- Closes a sewer crawler's hull and carries its camera lift.
- Datum: mid-plane x, mid-wheelbase y (astern positive), ground z.
- Hull: z 126, x ±56, y −208…220, corners cut by 10, nose recess 52 wide and 6 deep. Its seal cord, x ±47.5, y −198.5/210.5, needs a flat face. M4 screws x ±52, y −189…201 by 65; (±35,−204/216). Dowels Ø4 (52,−91), (−52,103).
- Lift shaft: y −30, z 168; seal carriers Ø33 at x ±47, four M3 on Ø40 from the top. Its gear reaches z 193.
- At x ±47: gas springs, Ø6 and M4, (y −68, z 152), 90 N; stops, Ø10 and M6, (25,188), 1.2 kN.
- Under ceiling z 186: worm frame, M4 (±22,−63/3), dowels (−12,−63/3); board M3 (±29,44/110/176); converter M3 (±24.15,−170.4/−119.6).
- On deck z 198: link blocks M5 (±40,−95/35); eye M5 (0,−100/−4), 500 N; socket Ø20 (−18,26), M3 (−14,11/41).
- Tail y 211, z 162: camera Ø20, x −10, M3 (x −25/5, z 158); valve M8×1, x 22.
- 0.4 bar inside; 100 yearly.

Gas pressure, the lift's shaft and the stops all load this one piece, so it is milled from solid 6061.

A 12 mm flange meets the hull, and its screw heads sit in 4.5 mm pockets. Above it stands a deck 94 mm wide, with 10 mm side walls and a 12 mm roof. The room inside is 60 mm deep; its corner radius of 8.5 mm allows a stiff cutter.

A 10 mm wall can't hold a deep M6 thread and stay tight. Pads on the inside thicken it by 8 mm behind the stops and by 3 mm behind the gas springs, so those threads end blind with over 3 mm of metal left. A well 8 mm deep in the ceiling clears the lift's gear and leaves 4 mm of roof.

One dowel on the hull enters a round hole, the other a slot 0.6 mm longer than wide, so their distance needn't be exact.

CAD program (CadQuery, mm):

```python
"""Lid."""

import math
import cadquery as cq

UP = (0, 0, 1)
DOWN = (0, 0, -1)
LEFT = (1, 0, 0)
ASTERN = (0, 1, 0)
SIDES = (1, -1)
PITCH = {2: 0.4, 3: 0.5, 4: 0.7, 5: 0.8, 6: 1, 8: 1.25}
CLEAR = {2: 2.4, 3: 3.4, 4: 4.5, 5: 5.5, 8: 9}
DOWEL_PLAY = 0.6  # of two dowels, one enters a reamed hole and the other a slot that is so much longer than wide
HALF, NOSE_Y, CORNER, SEAM_Z, FLANGE_Z, DECK_HALF = 56, -208, 10, 126, 138, 47
TAIL_Y = 220
DECK_Z = 198
LEDGE = 9
RECESS_W = 52
RECESS_DEEP = 6
RECESS_Z = 92
ROOM_HALF, ROOM_WALL, CEILING_Z, ROOM_R = 37, 9, 186, 8.5  # inside of the lid
SCREW_IN, SCREW_POCKET, SCREW_SINK, SCREW_PITCH = 4, 9, 4.5, 65
LID_SCREWS = [(s * (HALF - SCREW_IN), NOSE_Y + 19 + k * SCREW_PITCH) for s in SIDES for k in range(7)] + [(s * 35, y) for s in SIDES for y in (NOSE_Y + SCREW_IN, TAIL_Y - SCREW_IN)]
LID_DOWELS = [(HALF - SCREW_IN, -91), (SCREW_IN - HALF, 103)]
PORT_D = 33
SEAL_PCD = 40
LINK_GAP = 40
LIFT_Y = -30
LIFT_Z = 168
CHEEK_X = 46
CHEEK_T = 12
CHEEK_SPAN = 130
STOP_ARM = 55
STOP = (LIFT_Y + STOP_ARM, LIFT_Z + LINK_GAP / 2)
POST_SPIGOT = 10
POST_THREAD = 13
STRUT_PIN = 6
STRUT_FOOT = (-68, 152)
FOOT_PILOT = 1.5
FOOT_THREAD = 8.5
PAD_W, PADS = 10, [(STRUT_FOOT[0], STRUT_FOOT[1] - 5, 3), (STOP[0], STOP[1] - 8, 8)]  # they thicken the lid's walls behind these threads: place, lower end and thickness
FRAME_IN = 27
FRAME_OUT = 39
FRAME_SCREWS = [(s * 22, t * (FRAME_IN + FRAME_OUT) / 2) for s in SIDES for t in SIDES]
FRAME_DOWELS = [(-12, t * (FRAME_IN + FRAME_OUT) / 2) for t in SIDES]
EYE_Y = -52
EYE_SPAN = 96
DECK_SOCKET, REAR_CAMERA, VALVE = (-18, 26), (-10, 162), (22, 162)
UNIT_D = 20
UNIT_SCREWS = [(s * 15, 4) for s in SIDES]
CONVERTER_Y, CONVERTER_SCREWS = -145, [(s * 24.15, t * 25.4) for s in SIDES for t in SIDES]  # half-brick hole pattern
CONTROL_Y = 110
CONTROL_HOLES = [(s * 29, y) for s in SIDES for y in (-66, 0, 66)]


def sin(degrees):
    return math.sin(math.radians(degrees))


def cos(degrees):
    return math.cos(math.radians(degrees))


def circle_of(pcd, start=0, count=4):
    """Points on a bolt circle."""
    return [(pcd / 2 * cos(start + 360 * k / count), pcd / 2 * sin(start + 360 * k / count)) for k in range(count)]


def at(part, point, z=UP, x=None):
    """The part with a workplane whose z axis points along z."""
    plane = cq.Plane(point, x or (ASTERN if abs(z[0]) > 0.9 else LEFT), z)
    return part.copyWorkplane(cq.Workplane(plane))


def drill_depth(d, depth, pitch=None):
    """How deep the tap drill goes under a blind thread."""
    return round(depth + 1.5 * (pitch or PITCH[d]) + 0.1, 1)


def tapped(part, d, depth, points=((0, 0),), pitch=None):
    """A blind tapped hole at each of the points on the current workplane."""
    part = part.pushPoints(points).hole(d, depth)
    return part.pushPoints(points).hole(round(d - (pitch or PITCH[d]), 1), drill_depth(d, depth, pitch))


def dowel_holes(part, d, spots, out, depth):
    """The hole and the slot by which a piece goes onto two dowels.

    The second dowel's slot points at the first one's hole, so their distance needn't be exact; out is the face's normal."""
    hole, middle = map(lambda spot: cq.Vector(*spot), spots)
    part = at(part, hole, out).hole(d, depth)
    return at(part, middle, out, middle - hole).slot2D(DOWEL_PLAY + d, d).cutBlind(-depth)


def rounded_block(width, length, radius, y, low, high):
    """A block with rounded upright edges, centred on (0, y)."""
    return (
        cq.Workplane("XY", origin=(0, y, low))
        .rect(width, length)
        .extrude(high - low)
        .edges("|Z")
        .fillet(radius)
    )


def port(part, x, y, z, side, wall):
    """The seat of a seal carrier in a side wall, with its four screws."""
    part = at(part, (side * x, y, z), (side, 0, 0), UP).cskHole(PORT_D, PORT_D + 1, 90, wall)
    return tapped(part, 3, 7, circle_of(SEAL_PCD))


CHEEK_SCREWS = [(s * (CHEEK_X - CHEEK_T / 2), LIFT_Y + t * CHEEK_SPAN / 2) for s in SIDES for t in SIDES]
EYE_SCREWS = [(0, EYE_Y + t * EYE_SPAN / 2) for t in SIDES]
DECK_SOCKET_SCREWS = [(DECK_SOCKET[0] + v, DECK_SOCKET[1] - u) for u, v in UNIT_SCREWS]
UNIT_THREAD = 5.3  # under the flange of a camera or a socket
DECK_REAR, WHEEL_WELL = TAIL_Y - LEDGE, (54, 40, 8)
MIDDLE_Y = (NOSE_Y + TAIL_Y) / 2

deck = (
    rounded_block(2 * DECK_HALF, TAIL_Y - NOSE_Y - 2 * LEDGE, 3, MIDDLE_Y, FLANGE_Z, DECK_Z)
    .faces(">Z")
    .edges()
    .chamfer(1.5)
)
lid = (
    cq.Workplane("XY", origin=(0, MIDDLE_Y, SEAM_Z))
    .rect(2 * HALF, TAIL_Y - NOSE_Y)
    .extrude(FLANGE_Z - SEAM_Z)
    .edges("|Z")
    .chamfer(CORNER)
    .union(deck)
    .cut(rounded_block(RECESS_W, 2 * RECESS_DEEP, 4.5, NOSE_Y, RECESS_Z, FLANGE_Z))
    .cut(rounded_block(2 * ROOM_HALF, TAIL_Y - NOSE_Y - 2 * (LEDGE + ROOM_WALL), ROOM_R, MIDDLE_Y, SEAM_Z, CEILING_Z))
)
for y, low, high in PADS:
    hollows = (
        cq.Workplane("XY", origin=(0, y, low))
        .rect(2 * (ROOM_HALF - ROOM_R), PAD_W + 2 * ROOM_R, forConstruction=True)
        .vertices()
        .circle(ROOM_R)
        .extrude(CEILING_Z - low)
    )
    pads = (
        cq.Workplane("XY", origin=(0, y, low))
        .pushPoints([(s * ROOM_HALF, 0) for s in SIDES])
        .rect(2 * high, PAD_W + 2 * ROOM_R)
        .extrude(CEILING_Z - low)
        .cut(hollows)
    )
    lid = lid.union(pads)

# room for the worm wheel and its slip hub
lid = lid.cut(rounded_block(*WHEEL_WELL[:2], ROOM_R, LIFT_Y, CEILING_Z, CEILING_Z + WHEEL_WELL[2]))

lid = at(lid, (0, 0, FLANGE_Z)).pushPoints(LID_SCREWS).hole(SCREW_POCKET, SCREW_SINK)
lid = lid.pushPoints(LID_SCREWS).hole(CLEAR[4], FLANGE_Z - SEAM_Z)

for side in SIDES:
    lid = port(lid, DECK_HALF, LIFT_Y, LIFT_Z, side, DECK_HALF - ROOM_HALF)
    lid = at(lid, (side * DECK_HALF, *STRUT_FOOT), (side, 0, 0)).cskHole(STRUT_PIN, STRUT_PIN + 0.6, 90, FOOT_PILOT)
    lid = tapped(lid, 4, FOOT_THREAD)
    lid = at(lid, (side * DECK_HALF, *STOP), (side, 0, 0)).cskHole(POST_SPIGOT, POST_SPIGOT + 0.6, 90, 2.2)
    lid = tapped(lid, 6, POST_THREAD)

lid = dowel_holes(lid, 4, [(x, y, SEAM_Z) for x, y in LID_DOWELS], DOWN, 6)
lid = at(lid, (0, LIFT_Y, CEILING_Z), DOWN).pushPoints(FRAME_DOWELS).hole(4, 6)
lid = tapped(lid, 4, 8.2, FRAME_SCREWS)
lid = tapped(at(lid, (0, CONTROL_Y, CEILING_Z), DOWN), 3, 8, CONTROL_HOLES)
lid = tapped(at(lid, (0, CONVERTER_Y, CEILING_Z), DOWN), 3, 8, CONVERTER_SCREWS)

lid = tapped(at(lid, (0, 0, DECK_Z)), 5, 8, CHEEK_SCREWS + EYE_SCREWS)
lid = lid.pushPoints([DECK_SOCKET]).cskHole(UNIT_D, UNIT_D + 1.2, 90, DECK_Z - CEILING_Z)
lid = tapped(lid, 3, UNIT_THREAD, DECK_SOCKET_SCREWS)

lid = at(lid, (REAR_CAMERA[0], DECK_REAR, REAR_CAMERA[1]), ASTERN).cskHole(UNIT_D, UNIT_D + 1.2, 90, ROOM_WALL)
lid = tapped(lid, 3, UNIT_THREAD, UNIT_SCREWS)
lid = at(lid, (VALVE[0], DECK_REAR, VALVE[1]), ASTERN).hole(8, ROOM_WALL)  # M8 x 1

result = lid
```
